- Carries the rubber buffer that catches a sliding robot hand at the front end of its rail.
- Datum: the inner face of the beam's end plate, and the beam face that the block sits on. The end plate has a round recess, 44 mm across, on the buffer's axis. Two of the four hang upside down.
- At the end of its working stroke the hand stands 190 mm from the end plate. It should then have 5 mm left before the buffer.
- Buffer: 30 mm across, 65 long, M6 stud of 9 mm; its axis is 39 mm from the beam face.
- Threads in the beam: M8 at 25 and 60 mm from the end plate, in line with the buffer.
- Room: 135 mm long, 22 mm to each side of that line, 55 mm high.
- A runaway puts 15 J into the buffer over 43 mm; allow 1.5 kN.
- High vacuum. 120 a year.

The length follows from the stroke: 190 - 65 - 5 = 120 mm from the end plate to the buffer's foot. The block starts right at the end plate and bears on it mainly below the recess, so the plate takes the blow and the screws are not sheared.

A buffer 30 mm across, 39 mm up, needs a face to at least 54 mm if it is to be backed completely. I stop at 51, which keeps 4 mm of air above and leaves only a sliver of rubber unsupported. The width is 40 mm.

Two M8 screws go down through the full height, with their heads sunk. They only hold the block against tipping, at most 1,500 N x 39 mm = 59 N m.

It is milled from 6061 bar and left bare, since an anodised skin holds water and gives it off in the vacuum. The buffer's M6 thread is 14 mm deep. The stud fills 9 mm and the rubber foot closes the mouth, so without a vent the last 5 mm would trap air, which then leaks into the vacuum. A 2 mm hole therefore runs from the face away from the beam, 12 mm behind the buffer's foot and 12 mm deep, into the end of that thread. The shape is symmetrical, so the same block also serves upside down.

The part in CadQuery (millimetres):

```python
"""Stop block."""

import cadquery as cq


def grid(xs, ys):
    return [(x, y) for x in xs for y in ys]


CLEARANCE = {3: 3.4, 4: 4.5, 5: 5.5, 6: 6.6, 8: 9, 10: 11, 12: 13.5, 16: 17.5}
COUNTERBORE = {3: 6.5, 4: 7.5, 5: 9.5, 6: 11, 8: 15, 10: 18, 12: 20}
FLUSH = {m: m + 1 for m in COUNTERBORE}  # depth of a counterbore that takes the whole head
BEAM_FRONT = -1850
BEAM_REAR = 1720
HAND_BUFFER = (30, 65, 6)
BUFFER_RECESS_DEPTH = 10
STOP_L, STOP_W, STOP_H, STOP_BUFFER_H, STOP_SCREWS = -BEAM_FRONT - BEAM_REAR - BUFFER_RECESS_DEPTH, 40, 51, 39, grid([25, 60], [0])


def make_stop_block():
    return (
        cq.Workplane("XY")
        .box(STOP_L, STOP_W, STOP_H, centered=(False, True, False))
        .faces(">Z").workplane(origin=(0, 0, 0))
        .pushPoints(STOP_SCREWS)
        .cboreHole(CLEARANCE[8], COUNTERBORE[8], FLUSH[8])
        .faces(">X").workplane(origin=(0, 0, 0))
        .pushPoints([(0, STOP_BUFFER_H)])
        .hole(HAND_BUFFER[2], 14)  # a tapped hole is drawn at its major diameter
        .faces(">Z").workplane(origin=(0, 0, 0))
        .pushPoints([(STOP_L - 12, 0)])
        .hole(2, STOP_H - STOP_BUFFER_H)  # vents the thread behind the buffer's stud
    )


result = make_stop_block()
```
